Please design the upright of a pedestal that carries a six-axis robot arm over a work table. Heights are from the table top.

A round sole disc, 99.75 mm across and 12.7 mm thick, lies inside the upright's lower end, flush with the table. A deck plate, 182 mm across, rests on the upper end with its underside at 108.9 mm. Ribs reaching 22 mm outward stand round both ends, and trays leave a clear circle of 170 mm, so the upright may be up to 126 mm across.

It carries 30 kg, a tilting moment of 330 N m from any side and a twist of 330 N m. Picking up the payload changes the tilting moment by 54 N m; the upright's bending may then move the tool, 1,100 mm out, by 0.05 mm at most. Expect brass dust and splashes. We need 600 a year.

Stiffness matters more than strength here, and the moment can come from any side, so a round steel tube fits the job. It is sawn from 107.95 × 4 mm tube in S235, which welds readily to the plates at both ends, and is painted with them.

The bore is 99.95 mm, which leaves 0.1 mm all round the sole disc. Tube as supplied doesn't hold that: even precision tube of this size may be 0.5 mm tighter, and the disc would not go in. Where it is tighter, the lower end must be bored to 99.95 mm, 13 mm deep, before welding; that takes 0.25 mm off the wall there. The length is 108.9 mm, with plain square ends: one stands on the table, the other carries the deck.

The section modulus is 32,700 mm³, so 330 N m gives 10 MPa in bending, and the same twist 5 MPa in shear. The payload's 54 N m tilts the top by 54,000 × 108.9 / (210,000 × 1,767,000) = 0.016 mrad. At 1,100 mm that is 0.017 mm, a third of what is allowed.

The outside leaves 9 mm a side to the 126 mm limit. No holes are needed, and no machining but that boring.

CAD program (CadQuery, mm):

```python
"""Column."""

import cadquery as cq

PEDESTAL_H = 118
COLUMN_D, COLUMN_WALL = 107.95, 4
DECK_T = 9.1
COLUMN_L = PEDESTAL_H - DECK_T


result = (
    cq.Workplane("XY")
    .circle(COLUMN_D / 2)
    .circle(COLUMN_D / 2 - COLUMN_WALL)
    .extrude(COLUMN_L)
)
```
